A drone's folding arm turns on an upright 8 mm shoulder screw. A disc spring under the screw's head must press on the arm's tongue, so that friction holds the arm wherever it is put. The fork's upper ear is in the way, and this part carries the force down through it.

Take the top of the tongue's bush flange as zero; the flange is bronze-backed and 15 mm across. The ear spans 0.5 to 7 mm and has a reamed 12 mm bore. The screw's head sits at 10 mm. The spring, 16 mm across with an 8.2 mm bore, is 1 mm high when set and gives 980 N.

In flight the screw also pushes sideways on the ear with up to 1.9 kN. The hinge gets wet and is folded daily. Make 600 a year.

The force must reach the tongue and not the ear, so the sleeve has to slide. It is 11.96 mm across in the 12 mm bore, and reamed to 8 mm for the screw. Its length is 9 mm, which leaves the spring its 1 mm under the head.

A 17 mm flange on top gives the whole 16 mm spring a seat. The flange's underside lies 7.5 mm above the bush, so it stays 0.5 mm clear of the ear. If it touched, the ear would take the spring's force and the arm would swing loose.

The foot presses on the bush with 980 N over about 52 mm², or 19 MPa. Sideways the ear bears on it with 1,900 / (12 x 6.5) = 24 MPa. Both are low for stainless 303, which also turns well and stands the wet. It is turned and reamed from bar, parted off, faced and passivated.

CAD program (OpenSCAD, mm):

```openscad
// Hinge sleeve. z = 0 lies at mid-height of the tongue, 11 mm below the top of the bush's flange.

$fn = 96;

WEB_H = 36;
HINGE_PIN = 8;
TONGUE = 20;
HINGE_BUSH = [10, 9.5, 15, 1];  // composite, in the tongue: outside, length, flange, wall
HINGE_SLEEVE = 12;  // slides in the upper ear and brings the disc spring's force down on the tongue
SLEEVE_FOOT = TONGUE / 2 + HINGE_BUSH[3];
SLEEVE_TOP = 20;
SLEEVE_OUTSIDE = [
    [HINGE_SLEEVE / 2 - 0.3, SLEEVE_FOOT],
    [HINGE_SLEEVE / 2 - 0.02, SLEEVE_FOOT + 0.3],
    [HINGE_SLEEVE / 2 - 0.02, WEB_H / 2 + 0.5],
    [8.5, WEB_H / 2 + 0.5],
    [8.5, SLEEVE_TOP]
];

// Revolves (radius, height) about the z axis.
module spin(profile) {
    rotate_extrude() polygon(profile);
}

function bored(profile, bore = 0) = concat(
    [[bore / 2, profile[0][1]]],
    profile,
    [[bore / 2, profile[len(profile) - 1][1]]]
);

spin(bored(SLEEVE_OUTSIDE, HINGE_PIN));
```
